A blower fan of about 450 kg hangs between the two upright frame plates of a snow sweeper and must be removable with bolts from outside. On each side the fan case's wall, 8 mm steel, faces the 15 mm frame plate across a gap of 37 mm, and M16 x 40 bolts pass through the frame at two places 880 mm apart. Road shocks reach 3 g, nothing may leak from the case or stick into it, and with four places on a machine 160 are needed a year.

The gap has to be filled and a thread provided, so a short round boss welded to the fan case does both. I saw it 36 mm long from 50 mm S355 bar, drill it through and tap it M16. A boss of the full 37 mm would leave the fan no play: the case's 296 mm and two bosses would make 370 mm, just what lies between the frame plates, so paint or a plate drawn in by welding would jam the fan on its way in or out. With 36 mm the fan measures 368 mm, and slotted shims fill the 1 mm or so left on each side before the bolts are tightened.

The bolt's 40 mm less the 15 mm frame plate and a 1 mm shim leaves 24 mm in the boss: one and a half diameters of thread. The case's own wall stays whole behind it, so no air escapes and no bolt end can reach the impeller.

At 3 g the fan pulls with 450 x 9.81 x 3 = 13 kN, or 3.3 kN at each boss. A tightened M16 bolt holds that by friction. The 50 mm face spreads its clamping on the frame, and the long edge gives a weld of 157 mm on the thin case.

The model, in build123d:

```python
"""Fan boss."""

from functools import cache
from build123d import *

CUT = Mode.SUBTRACT
RAIL_Y = (200, 400)
GOOSE_T = 15
FAN_Y = 140
FAN_T = 8
SHIM_T = 1  # play for the fan on each side, filled with slotted shims before the bolts are tightened


def station(axis, span):
    """The sketch plane from which an extrusion covers the span."""
    return Plane.XZ.offset(-max(span)) if axis == "y" else {"x": Plane.YZ, "z": Plane.XY}[axis].offset(min(span))


def prism(axis, span, wires, mode, at):
    plane = Plane(at * station(axis, span).location)
    extrude([plane * Face(w) for w in wires], abs(span[1] - span[0]), dir=plane.z_dir, mode=mode)


def rods(axis, span, d, spots=((0, 0),), mode=Mode.ADD, at=Location()):
    prism(axis, span, [Wire.make_circle(d / 2, Plane((u, v, 0))) for u, v in spots], mode, at)


def holes(axis, span, d, spots=((0, 0),), at=Location()):
    rods(axis, span, d, spots, CUT, at)


@cache
def make_fan_boss():
    with BuildPart() as p:
        rods("z", (FAN_Y + FAN_T, RAIL_Y[0] - GOOSE_T - SHIM_T), 50)
        holes("z", (FAN_Y + FAN_T, RAIL_Y[0] - GOOSE_T - SHIM_T), 16)
    return p.part


result = make_fan_boss()
```
